- Job: the foot by which a round sheet-metal skirt is screwed to the base of a slewing column. The skirt keeps shoes and dirt off the gear teeth inside.
- Datum: the slew axis and the base's top face.
- Skirt: 552 mm inside, 556 outside, 60 high; it is welded on top of this part.
- Base: six M5 threads on a 578 mm circle, 60° apart.
- Above: a turntable 560 mm across, whose rim's underside is 66 mm over the base. It turns, and the skirt must not touch it.
- Inside: fixed stops on the base reach out to a radius of 273.6 mm.
- The skirt must come off for greasing with the turntable in place.
- Grease, metal dust and kicks; hands touch the edges.
- 200 a year, two to a machine.

The skirt has to leave sideways, so the ring is split. Each half spans 179.8°, which leaves about 1 mm between the ends.

It is laser-cut from 3 mm S235. With the 60 mm skirt on top, that leaves 3 mm under the turntable's rim.

The bore is 550 mm. It clears the stops by 1.4 mm all round and still puts metal under the skirt's whole wall. The outside is 596 mm, a ledge 20 mm wide beyond the skirt.

Three 5.5 mm holes in each half sit on the 578 mm circle. A 9.5 mm button head there stays about 4 mm outside the turntable's edge, so a key comes straight down past it. It also leaves 6 mm beside the skirt for the weld.

The cut edges are brushed to 0.25 mm for the hands that lift it off.

The model, in FreeCAD:

```python
"""Skirt flange."""

from math import cos, radians, sin

import FreeCAD as App
import Part
from FreeCAD import Vector

CLEAR = {4: 4.5, 5: 5.5, 6: 6.6, 8: 9, 10: 11, 12: 13.5, 14: 15.5, 16: 17.5}
BRUSHED_EDGE = 0.25
SKIRT_FLANGE_D, SKIRT_FLANGE_BORE, SKIRT_SCREW_R = 596, 550, 289
SKIRT_HALF = 179.8
BRACKET_T = 3


def circle(d, count, start=0.0):
    return [(d / 2 * cos(radians(start + 360 * k / count)), d / 2 * sin(radians(start + 360 * k / count))) for k in range(count)]


def through(shape, points, d, top):
    holes = [Part.makeCylinder(d / 2, top + 2, Vector(x, y, -1)) for x, y in points]
    return shape.cut(holes)


def brush(shape, t):
    """Breaks the cut edges of a sheet t thick, on both faces."""
    edges = [e for e in shape.Edges if e.BoundBox.ZLength < t / 2]
    return shape.makeChamfer(BRUSHED_EDGE, edges)


def half_ring(bore, d, height):
    disc = Part.makeCylinder(d / 2, height, Vector(0, 0, 0), Vector(0, 0, 1), SKIRT_HALF)
    return disc.cut(Part.makeCylinder(bore / 2, height + 2, Vector(0, 0, -1)))


brushed = True

flange = half_ring(SKIRT_FLANGE_BORE, SKIRT_FLANGE_D, BRACKET_T)
if brushed:
    flange = brush(flange, BRACKET_T)
flange = through(flange, circle(2 * SKIRT_SCREW_R, 6, SKIRT_HALF / 2 - 60)[:3], CLEAR[5], BRACKET_T)

result = flange
Part.show(result)
```
